- Ties two upright side plates together behind a 4.5 kg laser scanner, and carries the scanner, a robot's head and a small circuit board.
- Datum: scanner's back face, centre line, at the lid it stands on; x right, y forward, z up, in mm.
- Side plates: inner faces x ±106; M4 screws through them at y 28.5, z 24/40/159.
- Scanner: M6 screws from behind, x ±55, z 29/124.
- Head's two legs, on the front face: M3 at x ±45.1, z 207 and x ±40.3, z 223.
- Board behind: M3 posts at x ±31, z 143/175.
- Head leads: two through a 12 mm grommet at x 13, z 208; two round the plate's left edge at x -105, about z 205.
- Scanner's 5 mm cables pass backwards at x ±86, about z 31.
- Console cover: underside z 194, ending at y 5.
- A 30 N push on the head acts at z 399.
- One per robot, 40 a year.

The plate has to reach sideways to the side plates and upwards to the head, so it is a channel with a tongue. It is 3 mm 5052-H32, laser-cut, bent and powder coated.

The two flanges run 39.5 mm forward of the scanner's back, which puts the side screws 11 mm inside their edge. Press-in nuts sit on the flanges' inner faces, so the screws go in from outside.

The flanges stop 2 mm below the console cover. Above them a flat tongue, 192 mm wide, rises behind the cover to z 230. There the head's push is at its worst: 30 N x 207 mm / 288 mm³ = 22 MPa.

The scanner screws have clearance holes of 6.6 mm; legs and board get press-in nuts and posts. Two slots, 12 mm wide and open at the bottom, rise 40 mm, so the scanner's cables can be laid in with their plugs on.

CAD program (CadQuery, mm):

```python
"""Back plate. A channel between the side plates (cheeks) that carries the scanner, the head's legs (neck) and the circuit board (servo board).

Here x runs left, y back and z up from the floor; the brief's datum lies at (0, 63.5, 146).
"""

from math import radians, tan
import cadquery as cq

SIDES = (1, -1)  # left, right
CLEAR = {2: 2.4, 3: 3.6, 4: 4.8, 5: 5.5, 6: 6.6}  # ISO 273 clearance holes; coarse for M3 and M4, which join bent pieces
CLINCH_HOLE = {3: 4.2, 4: 5.4}
SHEET, THIN, PLATE, HEAVY = 2, 1.5, 3, 4  # sheet thicknesses
BEND_R = {THIN: 1.5, SHEET: 2, PLATE: 4, HEAVY: 5}  # inside radii
TUB_TOP = 143
SMALL_GROMMET_HOLE = 12
TOP_Z = TUB_TOP + PLATE
BOARD_EDGE = 4
SCANNER_WIDTH = 155
SCANNER_DEPTH = 156
SCANNER_Y = -15
BACK_Y = SCANNER_Y + SCANNER_DEPTH - SCANNER_WIDTH / 2
SCANNER_SCREWS = [(s * 55, z) for s in SIDES for z in (175, 270)]
CHEEK_X = 110
CHEEK_THICK = 8
SPINE_Y, SPINE_SCREWS = 35, (170, 186, 305)
BACK_TOP, BACK_TOP_HALF, BACK_FLANGE_FRONT = 376, 96, 24
CABLE_NOTCH, NOTCH_X = (12, 40), 86
FACE_GROMMET = (-13, 354)
SERVO_BOARD_SIZE = (70, 40)
SERVO_BOARD_Z = 305
CONSOLE_TOP = 340
SONAR_Z = 316
NECK_LEAN = 17
NECK_X = 32
NECK_HOLES = (353, 369, 386)
FACE_Z = 407


def across(y):
    """A workplane with x and z, facing forward."""
    return cq.Workplane("XZ", origin=(0, y, 0))


def along(x):
    """A workplane with y and z, facing left."""
    return cq.Workplane("YZ", origin=(x, 0, 0))


def corners(size, edge=BOARD_EDGE):
    return [(s * (size[0] / 2 - edge), t * (size[1] / 2 - edge)) for s in SIDES for t in SIDES]


def block(half, back, radius):
    """A block from the flanges' front edge to the back, with its upright back edges rounded."""
    return (
        cq.Workplane("XY", origin=(0, BACK_FLANGE_FRONT, TOP_Z))
        .box(2 * half, back - BACK_FLANGE_FRONT, CONSOLE_TOP - 2 - TOP_Z, centered=(True, False, False))
        .edges("|Z and >Y")
        .fillet(radius)
    )


NECK_TOP = FACE_Z - HEAVY - BEND_R[HEAVY] - 2
NECK_SPOTS = [(NECK_X + (NECK_TOP - z) * tan(radians(NECK_LEAN)), z) for z in NECK_HOLES]
NECK_SCREWS = [(s * x, z) for s in SIDES for x, z in NECK_SPOTS[:2]]
BOARD_SCREWS = [(x, SERVO_BOARD_Z + z) for x, z in corners(SERVO_BOARD_SIZE)]

half = CHEEK_X - CHEEK_THICK / 2
channel = block(half, BACK_Y + PLATE, BEND_R[PLATE] + PLATE).cut(block(half - PLATE, BACK_Y, BEND_R[PLATE]))

top = (
    across(BACK_Y)
    .center(0, (SONAR_Z + BACK_TOP) / 2)
    .rect(2 * BACK_TOP_HALF, BACK_TOP - SONAR_Z)
    .extrude(-PLATE)
    .edges("|Y and >Z")
    .fillet(6)
)

wall = across(BACK_Y)
plate = (
    channel.union(top)
    .copyWorkplane(wall)
    .pushPoints([(s * NOTCH_X, TOP_Z) for s in SIDES])
    .slot2D(2 * CABLE_NOTCH[1], CABLE_NOTCH[0], 90)
    .cutBlind(-PLATE)
    .copyWorkplane(wall)
    .pushPoints(SCANNER_SCREWS)
    .circle(CLEAR[6] / 2)
    .cutBlind(-PLATE)
    .copyWorkplane(wall)
    .pushPoints(NECK_SCREWS + BOARD_SCREWS)
    .circle(CLINCH_HOLE[3] / 2)
    .cutBlind(-PLATE)
    .copyWorkplane(wall)
    .pushPoints([FACE_GROMMET])
    .circle(SMALL_GROMMET_HOLE / 2)
    .cutBlind(-PLATE)
    .copyWorkplane(along(half))
    .pushPoints([(SPINE_Y, z) for z in SPINE_SCREWS])
    .circle(CLINCH_HOLE[4] / 2)
    .cutBlind(-2 * half)
)

result = plate
```
